- Yearly need: 1,800, six per tap changer.
- Job: holds a shield loop and a bar guide at the potential of the end stud in a row of contacts. It carries charging current only.
- Datum: the end stud's axis, on the back face of a laminate bar; "outward" is away from the row.
- Stud: copper, 22 mm shank in a 22.2 hole, with flats 20.2 apart, measured along the row. Its head, 28 high between the same flats and 12 thick, is drawn towards the bar by a plastic nut.
- Next stud: 36 inward. The 15.8 mm of oil between the two must stay.
- Loop: its bracket's two M6 screws come through 24 outward, 19 above and below the axis, with nuts on this side.
- Guide: an M6 screw 30 outward, inside an 18 mm sleeve that stands on this side.
- Moving parts pass behind the stud's head, 14 from the bar. Contact bridges slide on the head's round top and bottom, 14 above and below the axis, and come within 5.8 of the bar.
- The laminate shrinks in drying, so the stud's clamp slackens. The bond must not depend on it.
- Oil at 110 °C.

One flat piece has to link a stud, two nuts and a sleeve without taking oil from the gap to the next tap. It is laser cut from 0.5 mm copper sheet. Under the stud's head that thickness still leaves 14 − 12 − 0.5 = 1.5 mm to the moving parts.

At the stud the strip is a fork, soldered under the head, so the bond holds when the laminate shrinks and the nut slackens. The fork stops 6 mm inward of the axis, short of the stud's own flat at 10.1 mm. A full 28 mm ring would reach 14 mm and cut the gap from 15.8 to 11.9 mm.

A 14 mm neck leads to a pad 22 × 52 mm. The pad lies under both bracket nuts and ends level with the outer edge of the 18 mm sleeve, so the whole sleeve stands on copper. The three screw holes are 6.6 mm, for M6.

CAD program (build123d, mm):

```python
"""Bond strip. Joins a loop and its guide to the end stud; its fork is soldered under the head."""

from build123d import *

TAPS = 5
PITCH = 36
STUD_XS = [(k - TAPS / 2) * PITCH for k in range(TAPS + 1)]
SIDES = (-1, 1)
CLEAR = {5: 5.5, 6: 6.6, 8: 9, 12: 13.5}  # clearance holes, ISO 273
GUIDE_X = 120
SPACER_D = 18
STUD_D = 22
STUD_PLAY = 0.2
HEAD_D = 28
STUD_AF = 20.2  # flats on head and shank key the stud in the bar, take a spanner and leave 15.8 between taps
STRIP_T, STRIP_NECK, STRIP_PAD, STRIP_FORK = 0.5, 14, 7, 6
FOOT_X = 114
FOOT_SCREWS = 38


def flatted(d, af):
    """A circle between two flats that are af apart along x."""
    with BuildSketch() as shape:
        Circle(d / 2)
        Rectangle(af, 2 * d, mode=Mode.INTERSECT)
    return shape.sketch


STUD_HOLE = (STUD_D + STUD_PLAY, STUD_AF + STUD_PLAY)

foot, guide = FOOT_X - STUD_XS[-1], GUIDE_X - STUD_XS[-1]
with BuildPart() as strip:
    with BuildSketch():
        Circle(HEAD_D / 2)
        split(bisect_by=Plane.YZ.offset(-STRIP_FORK))
        Rectangle(foot, STRIP_NECK, align=(Align.MIN, Align.CENTER))
        with Locations((foot - STRIP_PAD, 0)):
            RectangleRounded(guide + SPACER_D / 2 - foot + STRIP_PAD, FOOT_SCREWS + 2 * STRIP_PAD, STRIP_PAD, align=(Align.MIN, Align.CENTER))
        add(flatted(*STUD_HOLE), mode=Mode.SUBTRACT)
        with Locations((guide, 0), *[(foot, side * FOOT_SCREWS / 2) for side in SIDES]):
            Circle(CLEAR[6] / 2, mode=Mode.SUBTRACT)
    extrude(amount=STRIP_T)

result = strip.part
```
